Please design the hub of an undriven, steered robot wheel; 600 a year.

Datum: the brake disc's inboard face; plus is outward.

- Spindle: two sealed bearings, 20 × 42 × 12, with inner rings clamped between 0 and 46. The hub turns with the outer rings.
- Disc: 4 mm thick, 48.2 mm bore, four 6.6 mm holes on a 60 mm circle.
- Rim: seats at 46.5 on a 54 mm bore, with four M10 studs on a 100 mm circle. Stud heads are 16 mm across flats.
- Brake caliper: up to +20, stay within 60 mm of the axis.

The tyre's middle is at 38.5 and its radius is 210 mm. It carries 820 N at rest; in a full slide it takes up to 1,640 N, with 1,310 N sideways. Keep it light, as it hangs below the springs. Rain and mud.

Weight below the springs decides for aluminium: 6061-T6, turned from bar.

A spindle that clamps the inner rings between 0 and 46 lets the bearings stand 34 mm apart at most. The wheel's weight would hardly tilt such a hub, but a slide would: 1,310 N × 210 mm = 275 N m, or 8.1 kN at each bearing. That is 3.1 kN above the 5.0 kN static rating of a 6004, and can dent the races.

The same bearings therefore sit at −18 to −6 and 42 to 54, 60 mm apart. The tyre's middle lies 9.5 mm inside the outer bearing's centre, and the inner bearing, which takes the most, gets (275 N m + 1,640 N × 9.5 mm) / 60 mm = 4.8 kN. That is just within its rating. The side force doesn't raise it, as 0.6 × 4.8 kN + 0.5 × 1.31 kN = 3.5 kN is less. For this the disc's spigot runs on inboard to −18, 6 mm short of the steering knuckle's face, with a 3 mm wall round the bearing. The longer hub weighs 42 g more.

It doesn't fit the brief's spindle. The spindle's designer is asked to clamp the inner rings between −18 and 54 instead of 0 and 46, with a 48 mm spacer between them. The spindle's thread then moves out by 8 mm and ends at 79, 1.5 mm short of the wheel's centre cap.

The outer rings turn with the hub and would creep in a loose seat, so both seats are bored 41.98 mm for a press fit. Between them the bore narrows to 37 mm, which gives each ring a shoulder.

The 72 mm body clears the caliper and leaves room for M6 threads 14 mm deep for the disc. The 122 mm flange starts at 36.5, beyond the caliper. It is 10 mm thick and tapped M10, so the studs screw in from behind. Spigots of 47.92 and 53.92 mm centre disc and rim.

CAD program (CadQuery, mm):

```python
"""Front hub."""

import cadquery as cq

TRACK = 645
WHEEL_Y = TRACK / 2
PITCH = {3: 0.5, 4: 0.7, 5: 0.8, 6: 1, 8: 1.25, 10: 1.5, 12: 1.75, 16: 2}  # ISO coarse threads
EASY = 0.04
MOUNT_Z = 8
CENTRE_D = 54
STUD_PCD = 100
HUB_FLANGE, HUB_T, HUB_D, DISC_PILOT, DISC_PCD = 122, 10, 72, 48, 60
DISC_T = 4
DISC_Y = 284
DISC_THREAD = 14
HUB_L = WHEEL_Y + MOUNT_Z - DISC_Y
HUB_FOOT, NUT_SEAT = -18, 54  # the spindle clamps the inner rings between them, which sets the bearings 60 apart
BEARINGS = {"6001": (12, 28, 8), "6004": (20, 42, 12), "6006": (30, 55, 13), "6201": (12, 32, 10), "6202": (15, 35, 11), "6902": (15, 28, 7)}  # ISO 15 bore, outside and width


def tapped(d, depth):
    """A blind thread up from the origin, with the tap drill's further three pitches and its point."""
    core, floor = (d - PITCH[d]) / 2, depth + 3 * PITCH[d]
    return (
        cq.Workplane("XZ")
        .polyline([(0, 0), (d / 2, 0), (d / 2, depth), (core, depth), (core, floor), (0, floor + 0.6 * core)])
        .close()
        .revolve(360, (0, 0, 0), (0, 1, 0))
    )


WHEEL_BEARING = BEARINGS["6004"][2]
HUB_BORE = BEARINGS["6004"][1] - 0.02  # N7: these outer rings turn, and sit in aluminium

bore_r = HUB_BORE / 2
pilot_r = DISC_PILOT / 2 - EASY
hub_r = HUB_D / 2
flange_r = HUB_FLANGE / 2
centre_r = CENTRE_D / 2 - EASY
flange_z = HUB_L - HUB_T
top = HUB_L + 8

# Half section of (radius, z). Origin: the disc's inner face.
body = (
    cq.Workplane("XZ")
    .moveTo(bore_r + 0.5, HUB_FOOT)
    .lineTo(pilot_r - 0.5, HUB_FOOT)
    .lineTo(pilot_r, HUB_FOOT + 0.5)
    .lineTo(pilot_r, DISC_T)
    .lineTo(hub_r - 0.5, DISC_T)
    .lineTo(hub_r, DISC_T + 0.5)
    .lineTo(hub_r, flange_z - 2)
    .tangentArcPoint((hub_r + 2, flange_z), relative=False)
    .lineTo(flange_r - 1, flange_z)
    .lineTo(flange_r, flange_z + 1)
    .lineTo(flange_r, HUB_L - 1)
    .lineTo(flange_r - 1, HUB_L)
    .lineTo(centre_r, HUB_L)
    .lineTo(centre_r, top - 1)
    .lineTo(centre_r - 1, top)
    .lineTo(bore_r + 0.5, top)
    .lineTo(bore_r, top - 0.5)
    .lineTo(bore_r, NUT_SEAT - WHEEL_BEARING)
    .lineTo(18.5, NUT_SEAT - WHEEL_BEARING)
    .lineTo(18.5, HUB_FOOT + WHEEL_BEARING)
    .lineTo(bore_r, HUB_FOOT + WHEEL_BEARING)
    .lineTo(bore_r, HUB_FOOT + 0.5)
    .close()
    .revolve(360, (0, 0, 0), (0, 1, 0))
)

# Wheel stud holes
studs = (
    cq.Workplane("XY", origin=(0, 0, HUB_L))
    .polarArray(STUD_PCD / 2, 45, 360, 4)
    .circle(10 / 2)
    .extrude(-HUB_T)
)

# Disc screw threads
thread = tapped(6, DISC_THREAD).val()
threads = (
    cq.Workplane("XY", origin=(0, 0, DISC_T))
    .polarArray(DISC_PCD / 2, 45, 360, 4)
    .eachpoint(lambda loc: thread.moved(loc))
)

result = body.cut(studs).cut(threads)
```
